- First gear of a servo's reduction, fixed for life on the motor's shaft.
- Datum: the motor's mounting face, heights upward.
- Shaft: 1 mm, with a straight knurl 1.12 over its eight ridges, from 1.4 to 3.7 mm. The motor's bush ends at 1.2.
- Drives a brass wheel of 31 teeth, module 0.3, 20°, no profile shift, 5.985 mm away. The wheel's teeth lie from 1.7 to 2.8 and can float 0.2 upward.
- Required ratio: 3.9 to 1, within 2%.
- Another wheel passes 2.36 mm from the shaft's axis, above 3.4.
- Torque 10.6 mN·m at the current limit, in both directions, at up to 23,900 rpm. Greased.
- 100,000 a year.

Eight teeth against 31 give 3.875 to 1. Unshifted, such a pair stands 0.3 × 19.5 = 5.85 mm apart. A profile shift of 0.45 adds the missing 0.135, and also removes most of the undercut that would weaken so small a pinion.

The shift makes the tips narrow. With a full addendum they would be only 0.02 mm wide, so the addendum is cut to 0.8, which leaves 0.14.

The force at the teeth is 10.6 / 1.2 = 8.8 N, light enough for free-cutting brass. It is turned and drilled from bar, then hobbed. The bore is 1 mm, and the knurl's ridges bite 0.06 into it on each side. Between bore and tooth root 0.46 mm of brass remains.

The face is 2.3 mm, about twice the wheel's, because the whole knurl is needed for grip. It also covers the wheel's float. A lead-in at the lower end starts the press straight.

The model, in CadQuery:

```python
"""Motor pinion. Its lower end is z = 0, which stands 1.4 above the motor's mounting face."""

import math
import cadquery as cq

LEAD_IN = 0.15

COUNT = 8
MODULE = 0.3
SHIFT = 0.45
ADDENDUM = 0.8
PRESSURE_ANGLE = 20
BACKLASH = 0.015  # off each tooth

TIP_D = MODULE * (COUNT + 2 * ADDENDUM + 2 * SHIFT)
ROOT_D = MODULE * (COUNT - 2.5 + 2 * SHIFT)

MOTOR_PINION_FACE = 2.3
MOTOR_PINION_BORE = 1


def polar(radius, degrees):
    a = math.radians(degrees)
    return radius * math.cos(a), radius * math.sin(a)


def gear_outline():
    """Involute spur teeth, the first centred on +X."""
    angle = math.radians(PRESSURE_ANGLE)
    pitch_r, root_r, tip_r = MODULE * COUNT / 2, ROOT_D / 2, TIP_D / 2
    base_r = pitch_r * math.cos(angle)
    thickness = MODULE * (math.pi / 2 + 2 * SHIFT * math.tan(angle)) - BACKLASH

    def half_width(r):
        roll = math.acos(min(base_r / r, 1))
        return math.degrees(thickness / (2 * pitch_r) + math.tan(angle) - angle - math.tan(roll) + roll)

    mid_r = (base_r + tip_r) / 2
    pitch = 360 / COUNT
    outline = cq.Workplane("XY").moveTo(*polar(root_r, -half_width(root_r)))
    for centre in (k * pitch for k in range(COUNT)):
        rising, falling = (
            [polar(r, centre + side * half_width(r)) for r in (base_r, mid_r, tip_r)] for side in (-1, 1)
        )
        outline = (
            outline.lineTo(*rising[0])
            .threePointArc(rising[1], rising[2])
            .threePointArc(polar(tip_r, centre), falling[2])
            .threePointArc(falling[1], falling[0])
            .lineTo(*polar(root_r, centre + half_width(root_r)))
            .threePointArc(
                polar(root_r, centre + pitch / 2),
                polar(root_r, centre + pitch - half_width(root_r)),
            )
        )
    return outline.close()


result = (
    gear_outline()
    .extrude(MOTOR_PINION_FACE)
    .faces("<Z")
    .workplane(origin=(0, 0, 0))
    .cskHole(MOTOR_PINION_BORE, MOTOR_PINION_BORE + 2 * LEAD_IN, 90)
)
```
